Four wheels on a gantry's carriage turn the drive belt through a right angle. With 20 machines a year that makes 80 wheels.

Datum: the wheel's axis and the belt's middle plane. The belt is 10 mm wide and runs with its smooth back on the wheel. That back must lie exactly 15 mm from the axis, or the belt's runs are no longer parallel to the guides.

The wheel turns on two ball bearings, 8 x 16 x 5, whose facing sides are 2 mm apart, 1 mm each side of the plane. The axle stands still.

The pocket around it has a radius of 17.5 mm and reaches 8 mm to each side of the plane. The tightest belt run carries 106 N, which puts 150 N on the wheel. It turns at up to 800 rpm, both ways. The surroundings are dry, with some dust.

The running diameter follows from the belt: 30 mm. What I can choose is how the wheel guides the belt and holds its bearings.

A 10 mm belt gets a track 12 mm wide between two flanges, each 1 mm thick and 1.5 mm high. The wheel is then 14 mm wide and 33 across, which leaves 1 mm to the pocket all round.

The bearings are pressed in from both sides until their outer rings meet a 2 mm web. That web sets their distance. Its 14 mm bore leaves the inner rings free. The seats are 15.985 mm, a light press fit, with a small lead-in.

Track and seats have to run true to each other, so all are turned in one chucking from 6061 bar. Aluminium is strong enough, with 7 mm between seat and track, and it keeps the moving mass down.

The model, in FreeCAD:

```python
"""Idler."""

import FreeCAD as App
import Part
from FreeCAD import Vector

PULLEY_FACE = 12
BEARING_GAP = 2  # between a wheel's two bearings
IDLER_D, IDLER_FLANGE_D, IDLER_W = 30, 33, 14
IDLER_SEAT_D, IDLER_WEB_D = 15.985, 14  # the middle of 16 N6
LEAD_IN = 0.4

flange_w = (IDLER_W - PULLEY_FACE) / 2
seat_depth = (IDLER_W - BEARING_GAP) / 2

idler = Part.makeCylinder(IDLER_D / 2, PULLEY_FACE, Vector(0, 0, -PULLEY_FACE / 2))
cuts = [Part.makeCylinder(IDLER_WEB_D / 2, IDLER_W, Vector(0, 0, -IDLER_W / 2))]
flanges = []
for side in (1, -1):
    end = Vector(0, 0, side * IDLER_W / 2)
    inward = Vector(0, 0, -side)
    flanges.append(Part.makeCylinder(IDLER_FLANGE_D / 2, flange_w, end, inward))
    # seats of two bearings 688
    cuts.append(Part.makeCylinder(IDLER_SEAT_D / 2, seat_depth, end, inward))
    cuts.append(Part.makeCone(IDLER_SEAT_D / 2 + LEAD_IN, IDLER_SEAT_D / 2, LEAD_IN, end, inward))

idler = idler.multiFuse(flanges).removeSplitter()
for tool in cuts:
    idler = idler.cut(tool)

result = idler.removeSplitter()
Part.show(result)
```
